- Drives one side of a survey boat: 78 N from about 1 N m at 1,120 rpm, and 4 knots at about 1,280 rpm. Right-handed; 30 a year.
- It turns in a nozzle with a 183 mm throat.
- Datum: the rear face of the motor's rotor bell, measured forward. The throat runs from 12 to 50.
- The motor's ring, 60 across, turns with the propeller and reaches forward to 46. A fixed pod, 66 across, begins at 49.
- The bell has four M3 threads on a radius of 18, in line with the cross axes, and four 5 mm water holes at (±13, ±13). Its 16 mm boss and the shaft's head stand out 6 aft.
- It must come off astern with the motor in place.
- Weed and grit, fresh and salt water.

Large and slow is what saves power, so the blades fill the throat: 180 across, with 1.5 of tip gap. A pitch of 140 at 1,280 rpm would advance 3.0 m/s; 4 knots is 2.1, which leaves about 30% of slip to make thrust.

The hub surrounds the motor ring with 0.3 to spare and is 66 across, flush with the pod and 1.5 behind it. A short rounded tail closes it. Four screws go in from astern through wells in that tail, and the water holes run on through it.

Each of three blades takes about 26 N, some 32 mm out from the hub. At the root, roughly 31 wide and 6.4 thick, that is 7 MPa, well inside PA12's strength. The blades thin to about 2.5 at the tips.

Thirty a year would not repay a mould with twisted blades, so it is printed in nylon powder.

CAD program (FreeCAD, mm):

```python
"""Right-hand propeller. z points forward along the shaft; the rear face of the rotor bell, the brief's datum, lies at z = -56."""

import math
import FreeCAD as App
import Part
from FreeCAD import Vector

PROP_R, PROP_PITCH, PROP_Z, BLADES, HUB_FRONT = 90, 140, -28, 3, -8.5
BLADE_ROWS = ((26, 32, 7), (48, 30, 5), (70, 26, 3.6), (92, 20, 2.4))  # radius, chord, thickness
POD_R = 33
POD_WALL = 3
TAIL_L = 16
PRINT_PLAY = 0.2
RING_D = 60
BELL_BACK = -56
BELL_BOSS_D = 16
BELL_SCREW_R = 18
CLEAR = {3: 3.4, 4: 4.5, 5: 5.5, 6: 6.6, 8: 9}
SIDES = (-1, 1)


def corners(length, width):
    return [(i * length / 2, j * width / 2) for i in SIDES for j in SIDES]


def tangent_arc(start, end, tangent):
    """An arc that leaves start along the unit vector tangent; returns its edge and the tangent at its end."""
    span = end - start
    chord = span * (1 / span.Length)
    cosine = tangent.dot(chord)
    middle = start + (tangent + chord) * (span.Length / 2 / (1 + cosine))
    return Part.Arc(start, middle, end).toShape(), chord * (2 * cosine) - tangent


def dome(radius, length, z):
    """A streamlined cap of two arcs on z; a negative length points aft."""
    way = math.copysign(1, length)
    rim = Vector(radius, 0, z)
    knee = Vector(0.72 * radius, 0, z + 0.7 * length)
    tip = Vector(0.1 * radius, 0, z + length)
    base = Vector(0, 0, z)
    end = Vector(0, 0, z + length)
    flank, direction = tangent_arc(rim, knee, Vector(0, 0, way))
    crown, _ = tangent_arc(knee, tip, direction)
    profile = Part.Wire([
        Part.makeLine(end, base),
        Part.makeLine(base, rim),
        flank,
        crown,
        Part.makeLine(tip, end),
    ])
    return Part.Face(profile).revolve(Vector(0, 0, 0), Vector(0, 0, 1), 360)


BELL_SCREWS = [(BELL_SCREW_R, 0), (0, BELL_SCREW_R), (-BELL_SCREW_R, 0), (0, -BELL_SCREW_R)]
FLUSH_D, FLUSH_HOLES = 5, corners(26, 26)  # the propeller drives cooling water through them, over the stator
HUB_BACK = BELL_BACK - POD_WALL


def make_left_propeller():
    sections = []
    for radius, chord, thickness in BLADE_ROWS:
        angle = -math.atan2(PROP_PITCH, 2 * math.pi * radius)
        center = Vector(radius, 0, PROP_Z)
        major = Vector(0, math.cos(angle), math.sin(angle)) * (chord / 2)
        minor = Vector(0, -math.sin(angle), math.cos(angle)) * (thickness / 2)
        sections.append(Part.Wire([Part.Ellipse(center + major, center + minor, center).toShape()]))
    blade = Part.makeLoft(sections, True, False, False, 8)
    blade = blade.common(Part.makeCylinder(PROP_R, 200, Vector(0, 0, -100)))

    prop = Part.makeCylinder(POD_R, HUB_FRONT - HUB_BACK, Vector(0, 0, HUB_BACK))
    prop = prop.fuse(dome(POD_R, -TAIL_L, HUB_BACK))  # the tail turns with the hub, so four screws free the propeller astern
    for i in range(BLADES):
        prop = prop.fuse(blade.rotated(Vector(0, 0, 0), Vector(0, 0, 1), i * 360 / BLADES))

    prop = prop.cut(Part.makeCylinder(RING_D / 2 + 0.3, -BELL_BACK, Vector(0, 0, BELL_BACK)))
    prop = prop.cut(Part.makeCylinder(BELL_BOSS_D / 2 + PRINT_PLAY, 14, Vector(0, 0, BELL_BACK - 7)))
    for x, y in BELL_SCREWS:
        prop = prop.cut(Part.makeCylinder(CLEAR[3] / 2, 10, Vector(x, y, BELL_BACK - 5)))
        prop = prop.cut(Part.makeCylinder(3.3, TAIL_L, Vector(x, y, HUB_BACK - TAIL_L)))
    for x, y in FLUSH_HOLES:
        depth = TAIL_L + POD_WALL
        prop = prop.cut(Part.makeCylinder(FLUSH_D / 2, 2 * depth, Vector(x, y, BELL_BACK - depth)))
    return prop


result = make_left_propeller().mirror(Vector(0, 0, 0), Vector(0, 1, 0))
Part.show(result)
```
